- Supports the upper run of a conveyor belt, 250 mm wide, that carries patties.
- Datum: the conveyor's middle, and the belt's underside.
- Three 20 mm cross rods lie with their tops 10 mm below the belt, at 0 and ±450 mm. Each has an M5 thread at its middle.
- Side plates stand 256 mm apart.
- Rollers 70 mm in diameter turn at ±690 mm. One moves 45 mm inward when the belt is slackened.
- Load: belt, product and bed, about 0.06 N per mm of length.
- The belt rubs on it all day without grease. Put together at 20 °C, used at 4 °C and washed at 60 °C.
- 36 a year.

A belt that slides dry over food equipment wants a slippery, washable bed, so this is a 10 mm HDPE sheet, routed to 1,200 x 240 mm. When the roller is pushed in, 16 mm still separates it from the bed.

HDPE grows about 0.2 mm per metre and degree. From 20 to 60 °C, a point 450 mm from the middle moves 450 × 0.0002 × 40 = 3.6 mm. Three fixed screws would make the sheet buckle up into the belt. So only the middle one is countersunk and holds the bed. The outer two lie in slots with 4 mm of travel each way, and are left just snug.

Those slots are sunk 4 mm, which puts a button head 1.25 mm below the belt. A flush middle head would rub its steel on the belt as soon as the bed wears. So its countersink goes 1 mm deeper, which makes it 13.2 mm wide at the top and leaves 5.9 mm of sheet under the head. The bed is changed before it has worn by that 1 mm. New and loaded, the bed sags about 0.7 mm between rods.

CAD program (FreeCAD, mm):

```python
"""Transfer bed. x runs along the conveyor from its middle; z = 0 is the bed's underside, and the belt slides on z = 10."""

import FreeCAD as App
import Part
from FreeCAD import Vector

CLEAR = {2: 2.2, 2.5: 2.7, 3: 3.4, 4: 4.5, 5: 5.5, 6: 6.6, 8: 9, 10: 11, 12: 13.5}
BELT_W = 250
BED_T = 10
ROD_PITCH = 450
TRANSFER_BED = 1200
BED_PLAY, BED_SINK = 4, (10.5, 4)
HEAD_SINK = 1   # the middle screw's head lies this far under the belt, as room for wear


def countersink(at, size, depth, sink=0):
    """For ISO 10642 screws; sink is how far the head lies under the face."""
    head = 2.24 * size + 2 * sink
    cone_h = (head - size) / 2
    hole = Part.makeCylinder(CLEAR[size] / 2, depth, at - Vector(0, 0, depth))
    cone = Part.makeCone(size / 2, head / 2, cone_h, at - Vector(0, 0, cone_h))
    return hole.fuse(cone)


def slot(a, b, width, depth):
    """A slot along x, from centre a to centre b, cut down from their height."""
    r = Vector(0, width / 2, 0)
    end = Vector(width / 2, 0, 0)
    outline = Part.Wire([
        Part.LineSegment(a - r, b - r).toShape(),
        Part.Arc(b - r, b + end, b + r).toShape(),
        Part.LineSegment(b + r, a + r).toShape(),
        Part.Arc(a + r, a - end, a - r).toShape(),
    ])
    return Part.Face(outline).extrude(Vector(0, 0, -depth))


length = TRANSFER_BED
width = BELT_W - 10
screws = [0]
slots = (-ROD_PITCH, ROD_PITCH)

bed = Part.makeBox(length, width, BED_T, Vector(-length / 2, -width / 2, 0))
bed = bed.makeFillet(10, [e for e in bed.Edges if e.BoundBox.ZLength > BED_T / 2])

for u in screws:
    bed = bed.cut(countersink(Vector(u, 0, BED_T), 5, BED_T, HEAD_SINK))
for u in slots:
    for slot_w, depth in (BED_SINK, (CLEAR[5], BED_T)):
        bed = bed.cut(slot(Vector(u - BED_PLAY, 0, BED_T), Vector(u + BED_PLAY, 0, BED_T), slot_w, depth))

result = bed.removeSplitter()
Part.show(result)
```
